- Core of a driven wheel on a small indoor trolley, two per vehicle, 600 a year.
- Its rubber tread is bonded on: 100 mm outside, 25 mm wide.
- Datum: the 15 mm shaft collar that the hub bears against. The tread starts level with it.
- The shaft beyond is 12 mm in diameter and 19.5 mm long, with a 4 × 4 × 16 mm round-ended key set 2.5 mm deep.
- An M5 screw in the shaft's end clamps a 20 × 1.2 mm washer. Screw and washer must stay within the tread's width.
- Gearbox screw heads come within 1.3 mm of the collar's plane, so nothing may stand out inward.
- Torque 3 N m, peaks of 6 N m, both ways, at up to 150 rpm. Wheel load up to 280 N with bumps.

The hub needs a true bore and a rim concentric with it, so it is turned from a sawn slug of 6061-T6. At 88 mm diameter it leaves 6 mm of rubber, vulcanised onto the rim.

The inner face is flat against the collar. The outer face has a dish 76 mm wide and 5 mm deep. That brings the hub's length on the shaft to 20 mm, just past the shaft's end, so the washer clamps the hub and not the shaft. Washer and screw head together take about 4 mm and stay inside the dish.

The bore is H7, with a broached keyway 1.8 mm deep. At 6 N m the key pushes with 1,000 N on 12 × 1.5 mm, or 56 MPa, which the aluminium stands. Six 16 mm holes on a 50 mm circle take out weight and leave 9 mm between them.

CAD program (build123d, mm):

```python
"""Wheel hub."""

from build123d import *

WHEEL_D = 100
WHEEL_W = 25
TYRE_T = 6
HUB_D, HUB_DISH, HUB_HOLES, EDGE_BREAK = WHEEL_D - 2 * TYRE_T, (76, 5), (6, 50, 16), 0.5
HUB_L = WHEEL_W - HUB_DISH[1]
SHAFT_D = 12
KEY = (16, 4, 4)
KEY_IN_HUB = 1.8
UP = (Align.CENTER, Align.CENTER, Align.MIN)

count, circle, hole = HUB_HOLES
with BuildPart() as hub:
    Cylinder(HUB_D / 2, WHEEL_W, align=UP)
    with Locations((0, 0, HUB_L)):
        Cylinder(HUB_DISH[0] / 2, HUB_DISH[1], align=UP, mode=Mode.SUBTRACT)
    Hole(SHAFT_D / 2)  # H7
    Cone(SHAFT_D / 2 + EDGE_BREAK, SHAFT_D / 2, EDGE_BREAK, align=UP, mode=Mode.SUBTRACT)
    Box(SHAFT_D / 2 + KEY_IN_HUB, KEY[1], HUB_L, align=(Align.MIN, Align.CENTER, Align.MIN), mode=Mode.SUBTRACT)  # DIN 6885 keyway
    with PolarLocations(circle / 2, count):
        Hole(hole / 2)

result = hub.part
```
